- Removable back of a robot's cabinet. Behind it lie cables and the doors' emergency releases.
- Datum: cabinet middle at floor level, seen from behind.
- Bears on side covers at its edges, x ±215, with M4 threads at x ±201, z 310, 596 and 882. Their returns reach in to x ±189.
- Floor sheet's top is at z 275; the lid's rim begins at z 921.
- Carries a 22 mm stop button and a 16 mm brake button, both about 900 mm high for a standing adult.
- Carries a 60 mm fan (holes 50 mm apart, 28 m³/h) and two 40 mm loudspeakers (holes 33 mm apart).
- Heat to remove: about 50 W.
- Nothing may be hooked out from below.
- 60 a year; hard blows on the stop button.

At free flow the fan keeps the air's rise to 50/(1.2 × 1,005 × 0.0078) = 5 K, and to about 11 K at half flow. Air should cross the whole cabinet, so eight slots near z 345 let it in and the fan sits at z 820. These slots are 5 mm wide and alone would let a wire hook through to the cables. So a woven stainless mesh with 2 mm openings and 0.5 mm wire is bonded behind them after coating, in two pieces of 145 × 55 mm that overlap the slots by 10 mm all round. The mesh leaves about 3,200 mm² open, over twice the fan grille's 1,300 mm².

The panel is 2 mm 5052-H32, laser-cut, bent and powder coated. The laser cuts the fan and speaker grilles in the same pass, so no separate guards are needed.

Lips turn inward, 30 mm deep at the top and 14 mm at the bottom. They stop at x ±185, clear of the side covers' returns. The lower lip lies 0.5 mm above the floor sheet and closes the gap to a hook. The upper one stiffens the edge only 20 mm above the stop button's centre, where hands strike. A hard blow, taken as 500 N, bends the edge between the returns with 500 × 378/4 = 47,250 N mm. A lip of 14 mm and the 9 mm of sheet above the hole would have a section modulus of about 88 mm³, so the stress would be about 535 MPa, and 5052-H32 yields at 193 MPa. The lip of 30 mm raises the modulus to about 380 mm³, which brings the stress down to about 124 MPa.

The stop button sits in the middle at z 900, and the brake button 130 mm to its left, far enough to avoid a mix-up. At z 902 the stop button's hole would end 2.9 mm from the start of the upper bend, and bending would pull it out of round. At z 900 it ends 4.9 mm away, over twice the sheet's thickness. Six screws release the panel.

The part in CadQuery (millimetres):

```python
"""Rear panel. The origin is on the floor under the cabinet's middle, and the outer face lies at y 245. Seen from behind, the model's x runs to the left."""

import math
import cadquery as cq

SKIN = 2  # painted covers and bright plates
PAN = 3  # chassis and floor pans
CLEAR = {3: 3.4, 4: 4.5, 5: 5.5, 6: 6.6, 8: 9}  # clearance holes, ISO 273
PORT_D = 16
FAN_HOLES = 50
FAN_BORE = 57
SPEAKER_HOLES = 33
SPEAKER_D = 34
CAB_X, CAB_Y, CAB_CUT = 250, 245, 35  # half sizes, and the cut corners
CAB_Z = 272
RIM_Z = 921
SKIN_RETURN = 28
SKIN_TOP = RIM_Z - 1
REAR_PANEL_Z = CAB_Z + PAN + 0.5  # its lip lies over the floor pan


def both(*points):
    return [(side * u, v) for u, v in points for side in (-1, 1)]


def corners(u, v, middle=(0, 0)):
    return [(middle[0] + a * u, middle[1] + b * v) for a in (-1, 1) for b in (-1, 1)]


REAR = cq.Plane(origin=(0, CAB_Y, 0), xDir=(-1, 0, 0), normal=(0, 1, 0))
REAR_SCREWS = [(CAB_X - CAB_CUT - 14, z) for z in (310, 596, 882)]
STOP_BUTTON, BRAKE_BUTTON, CABINET_FAN, *SPEAKERS = (0, 900), (-130, 900), (0, 820), *both((140, 850))


def drill(body, diameter, places, depth=7):
    return body.copyWorkplane(cq.Workplane(REAR)).pushPoints(places).hole(diameter, depth)


def grille(diameter, places, slot=4, bar=3, depth=5):
    """Slots that fill a circle."""
    slots = cq.Workplane(REAR)
    for k in range(-int(diameter / 2 / (slot + bar)) + 1, int(diameter / 2 / (slot + bar)) + 1):
        v = (k - 0.5) * (slot + bar)
        half = round(math.sqrt(diameter**2 / 4 - v**2) - slot)
        slots = slots.pushPoints([(x, z + v) for x, z in places]).slot2D(2 * half + slot, slot)
    return slots.extrude(-depth)


x, top, lip = CAB_X - CAB_CUT, SKIN_TOP, CAB_X - CAB_CUT - SKIN_RETURN - 2
inner, outer = SKIN, 2 * SKIN  # bend radii

# the flat wall, cut back for the bends and their reliefs
wall = (
    cq.Workplane(REAR)
    .moveTo(0, (REAR_PANEL_Z + top) / 2)
    .rect(2 * x, top - REAR_PANEL_Z)
    .extrude(-SKIN)
    .copyWorkplane(cq.Workplane(REAR))
    .pushPoints([(0, REAR_PANEL_Z), (0, top)])
    .rect(2 * (lip + SKIN), 2 * (outer + SKIN / 2))
    .cutBlind(-5)
)

# the bent section with both lips
lips = (
    cq.Workplane("YZ")
    .moveTo(CAB_Y - 14, REAR_PANEL_Z)
    .lineTo(CAB_Y - outer, REAR_PANEL_Z)
    .tangentArcPoint((CAB_Y, REAR_PANEL_Z + outer), relative=False)
    .lineTo(CAB_Y, top - outer)
    .tangentArcPoint((CAB_Y - outer, top), relative=False)
    .lineTo(CAB_Y - 30, top)  # the upper lip is deeper, for blows on the stop button
    .lineTo(CAB_Y - 30, top - SKIN)
    .lineTo(CAB_Y - outer, top - SKIN)
    .tangentArcPoint((CAB_Y - SKIN, top - SKIN - inner), relative=False)
    .lineTo(CAB_Y - SKIN, REAR_PANEL_Z + SKIN + inner)
    .tangentArcPoint((CAB_Y - outer, REAR_PANEL_Z + SKIN), relative=False)
    .lineTo(CAB_Y - 14, REAR_PANEL_Z + SKIN)
    .close()
    .extrude(lip, both=True)
)

panel = wall.union(lips)
panel = drill(panel, CLEAR[4], both(*REAR_SCREWS) + corners(FAN_HOLES / 2, FAN_HOLES / 2, CABINET_FAN))
panel = drill(panel, 22.3, [STOP_BUTTON])  # for a 22 mm stop button
panel = drill(panel, PORT_D + 0.2, [BRAKE_BUTTON])
panel = panel.cut(grille(FAN_BORE, [CABINET_FAN]))
panel = panel.cut(grille(SPEAKER_D - 2, SPEAKERS, 3, 2))
panel = drill(panel, CLEAR[3], [screw for speaker in SPEAKERS for screw in corners(SPEAKER_HOLES / 2, SPEAKER_HOLES / 2, speaker)])
panel = (
    panel.copyWorkplane(cq.Workplane(REAR))
    .pushPoints(both(*[(85, 330 + v) for v in range(0, 40, 10)]))
    .slot2D(120 + 5, 5)
    .cutBlind(-5)
)  # air inlets; a mesh is bonded behind them

result = panel
```
